- Receives a toy quadcopter's 2.4 GHz remote control at 25 m.
- Datum: the centre of its hole in the circuit board, z = 0 at the board's upper face; mm.
- Hole: 0.5 diameter, through a 0.8 board, joined electrically on the spot.
- Room: 17 high above the hole, under a plastic shell, and 25 forward of the hole at a height of 15.
- Plugs and loose leads lie around it, up to z 11.2, so it must not short against them.
- It carries only its own weight, but is shaken by the rotors and dropped from 1.5 m.
- One per craft, 200,000 a year.

A quarter wave at 2.44 GHz is 300 / 2.44 / 4 = 30.7 mm. That does not fit upright under a 17 mm ceiling, so the wire rises 15 mm and then turns forward for 16 mm. With the corner rounded to a 4 mm radius, the insulated length is 29.3 mm; the bared end adds 1.2 mm. The range with this bend is to be tested.

Copper wire in PVC, 0.7 mm over the insulation, is cheap and cannot short against the leads. At 15 mm the level run lies more than 3 mm higher than their tops. The bared end is 0.4 mm thick for the 0.5 mm hole, and passes 0.4 mm beyond the board for soldering.

The part in CadQuery (millimetres):

```python
"""Aerial. A quarter wave of insulated wire, its bared end in the board."""

import cadquery as cq

BOARD_T = 0.8
AERIAL_D = 0.7
AERIAL_RISE = 15
AERIAL_RUN = 16
AERIAL_BEND = 4
AERIAL_HOLE = 0.5

path = (
    cq.Workplane("XZ")
    .moveTo(0, 0)
    .lineTo(0, AERIAL_RISE - AERIAL_BEND)
    .tangentArcPoint((-AERIAL_BEND, AERIAL_RISE), relative=False)
    .lineTo(-AERIAL_RUN, AERIAL_RISE)
)
bared_end = cq.Workplane("XY").circle(AERIAL_HOLE / 2 - 0.05).extrude(-(BOARD_T + 0.4))

aerial = cq.Workplane("XY").circle(AERIAL_D / 2).sweep(path).union(bared_end)

result = aerial
```
